- Job: close the bottom of a machine cabinet and carry its computer, two air valves and an earth bar. It also steadies the foot of an upright electrical plate, whose weight hangs from the frame above.
- Datum: x = 0 in the cabinet's middle, y rearward.
- It rests on two steel frame rails, 50 mm wide, centred at y = 12 and y = 598, tops level. Rear posts limit it at x = ±355.
- M4 screws enter from above; no one can hold a nut below. Positions (x; y):
  - electrical plate: ±308; 320
  - computer: 12 and 248; 110 and 210
  - valves: -180, -160, -120 and -100; 110
  - earth bar: ±103; 450
- Load: computer 2.4 kg, valves 0.3 kg.
- Indoors, dry, some dust.
- 120 a year.

The sheet has to span 536 mm between the rails and hold twelve screws that are only reached from above.

I use flat 2 mm DC01 steel, laser-cut, welded to both steel rails and powder-coated with the frame. Taken over its full width, 24 N at mid-span bends it about 0.8 mm. A 1 mm sheet would bend eight times as far, so it would need folded edges or a rib.

It is 708 mm wide, which leaves 1 mm to each post, and runs from y = 0 to 610, so it laps each rail by 37 mm for the weld. Corners have a 5 mm radius.

The twelve holes are 5.4 mm, for M4 clinch nuts pressed in from below. Each screw then pulls its nut into the sheet, and units can be changed with one tool from above.

The model, in CadQuery:

```python
"""Floor."""

import cadquery as cq

SKIN = 2
HALF = 425
BACK = 625
JAMB = 20
TUBE = 50
FRAME_X = HALF - JAMB
LOW_RAILS, TOP_RAILS = (12, BACK - SKIN - TUBE / 2), (12, 275, 520)
PLATE_Y = TOP_RAILS[1] + TUBE / 2
PC = (220, 150, 70)
PC_AT = (130, 160)
VALVE_AT = (-170, 110)
LIFT_VALVE_AT = (-110, 110)
EARTH_BAR = (220, 10, 12)
EARTH_BAR_AT = (0, 450)
CLINCH = {3: (4.2, 6.3, 1.5), 4: (5.4, 7.9, 2), 5: (6.4, 8.7, 2), 6: (8.7, 11, 4)}  # hole, body, height


def pm(half, middle=0):
    return (middle - half, middle + half)


def grid(xs, ys):
    return [(x, y) for x in xs for y in ys]


def mid(pair):
    return (pair[0] + pair[1]) / 2


def span(pair):
    return pair[1] - pair[0]


PLATE_FOOT = [(x, PLATE_Y + 20) for x in pm(308)]
PC_SCREWS = grid(pm(PC[0] / 2 + 8, PC_AT[0]), pm(50, PC_AT[1]))
VALVE_HOLES = grid(pm(10), [0])
VALVE_SCREWS = [(x + u, y + v) for x, y in (VALVE_AT, LIFT_VALVE_AT) for u, v in VALVE_HOLES]
EARTH_BAR_SCREWS = grid(pm(EARTH_BAR[0] / 2 - 7, EARTH_BAR_AT[0]), [EARTH_BAR_AT[1]])
FLOOR_SCREWS = PLATE_FOOT + PC_SCREWS + VALVE_SCREWS + EARTH_BAR_SCREWS


def make_floor():
    wide = FRAME_X - TUBE - 1
    ys = (LOW_RAILS[0] - 12, LOW_RAILS[1] + 12)
    return (
        cq.Workplane("XY")
        .moveTo(0, mid(ys))
        .rect(2 * wide, span(ys))
        .extrude(SKIN)
        .edges("|Z")
        .fillet(5)
        .faces(">Z")
        .workplane(origin=(0, 0, SKIN))
        .pushPoints(FLOOR_SCREWS)
        .hole(CLINCH[4][0])
    )


result = make_floor()
```
